- Houses the mains control board of an outdoor cooler, inside the cabinet above its water tank. 4,000 a year.
- Datum: centre of the flat pier top that it stands on. The pier has a 14 mm pocket, 1 deep, at the datum, and takes two 4.2 mm tapping screws 86 either side.
- Board: 156 x 86 x 1.6, with four 2.9 mm screws on a 144 x 74 pattern. Tall parts need 40 above it. Cable terminals run along both long edges.
- Seven 8 mm cables through M16 glands, with heads 21.2 across and lock nuts 22 across flats. Five are mains and two are 5 V; keep the two kinds apart.
- A gasketed cover with a lip reaching 12 down outside the rim, held by four 3.5 mm screws.
- Spray and condensation outside. A fault inside must not spread fire.

Flame-retardant ABS answers the fire risk, and one moulding brings the board's feet, ledges and screw bosses with it.

The box is 195 x 145 x 58 mm with 2.5 mm walls. Feet hold the board 11 mm above the box's underside, which leaves about 45 mm above it. Ledges under the terminal edges stop the board bending when wires are screwed in.

The five mains cables enter on one long side and the two 5 V cables on the other. Mains glands are 32 mm apart, so their lock nuts clear each other by over 6 mm even corner to corner. Gland centres are 32 mm up, which keeps the heads about 3 mm below the cover's lip. These holes are drilled in a jig, which saves slides in the mould.

Cover screws enter corner bosses. The sprue is under the floor, where its stub drops into the pier's pocket.

CAD program (CadQuery, mm):

```python
"""Control box."""

from math import cos, radians, sin, tan
import cadquery as cq

BOX_L = 195
BOX_W = 145
BOX_H = 58
BOX_WALL = 2.5
BOX_SCREWS = [(x * (BOX_L / 2 - 6.5), y * (BOX_W / 2 - 6.5)) for x in (-1, 1) for y in (-1, 1)]
BOX_FIX_X = 86
GLAND_Z = 32
BOARD_L = 156
BOARD_W = 86
BOARD_Y = 6
BOARD_Z = 11
BOARD_HOLES = [(x * (BOARD_L / 2 - 6), y * (BOARD_W / 2 - 6)) for x in (-1, 1) for y in (-1, 1)]
CIRCUITS = {"mains": (-1, -64, -60, 7.5, ("L", "N", "PE")), "fan": (-1, -32, -35, 7.5, ("PE", "N", "L")),
            "pump": (-1, 0, -3.5, 7.5, ("N", "L")), "drain": (-1, 32, 20.5, 7.5, ("N", "L")),
            "inlet": (-1, 64, 44.5, 7.5, ("N", "L")), "level": (1, -16, -15, 5, ("SENSE", "GND")),
            "controller": (1, 32, 25, 5, ("GND", "B", "A", "FEED"))}


def slope(degrees):
    return tan(radians(degrees))


def level(z):
    return cq.Workplane("XY", origin=(0, 0, z))


def gland_place(side, x):
    """The plane of a gland on the drafted wall, facing outwards."""
    return cq.Plane(
        origin=(x, side * (BOX_W / 2 - (BOX_H - GLAND_Z) * slope(1)), GLAND_Z),
        xDir=(1, 0, 0),
        normal=(0, side * cos(radians(1)), -sin(radians(1))),
    )


BOX_GLANDS = [gland_place(side, x) for side, x, *_ in CIRCUITS.values()]
BOX_HOLES = [(at, 16.5, BOX_WALL + 6) for at in BOX_GLANDS]


def box_body(inset):
    """The box drawn from the rim down, narrowing by the draft."""
    outline = cq.Sketch().rect(BOX_L - 2 * inset, BOX_W - 2 * inset).vertices().fillet(6 - inset)
    rim = cq.Plane(origin=(0, 0, BOX_H), xDir=(1, 0, 0), normal=(0, 0, -1))
    return cq.Workplane(rim).placeSketch(outline).extrude(BOX_H - inset, taper=1)


drilled = True

feet = [(x, y + BOARD_Y) for x, y in BOARD_HOLES]
ledges = [(0, BOARD_Y + way * (BOARD_W / 2 - 1.5)) for way in (-1, 1)]

p = (
    box_body(0)
    .cut(box_body(BOX_WALL))
    .union(level(1).pushPoints(BOX_SCREWS).circle(9.5 / 2).extrude(BOX_H - 1, taper=0.5))
    .union(level(1).pushPoints(feet).circle(6.5 / 2).extrude(BOARD_Z - 1, taper=1))
    # ledges by the terminals
    .union(level(1).pushPoints(ledges).rect(BOARD_L - 30, 1.8).extrude(BOARD_Z - 1, taper=1))
    .copyWorkplane(level(BOX_H))
    .pushPoints(BOX_SCREWS)
    .circle(2.9 / 2)
    .cutBlind(-16, taper=0.5)
    .copyWorkplane(level(0))
    .pushPoints(BOX_SCREWS)
    .circle(5.5 / 2)
    .cutBlind(BOX_H - 19, taper=1)
    .copyWorkplane(level(BOARD_Z))
    .pushPoints(feet)
    .circle(2.3 / 2)
    .cutBlind(1.8 - BOARD_Z, taper=0.5)
    .copyWorkplane(level(0))
    .pushPoints([(way * BOX_FIX_X, 0) for way in (-1, 1)])
    .circle(4.8 / 2)
    .cutBlind(4, taper=1)
)

if drilled:
    for at, d, depth in BOX_HOLES:
        p = p.cut(cq.Workplane(at).workplane(offset=-depth).circle(d / 2).extrude(depth + 1))

result = p
```
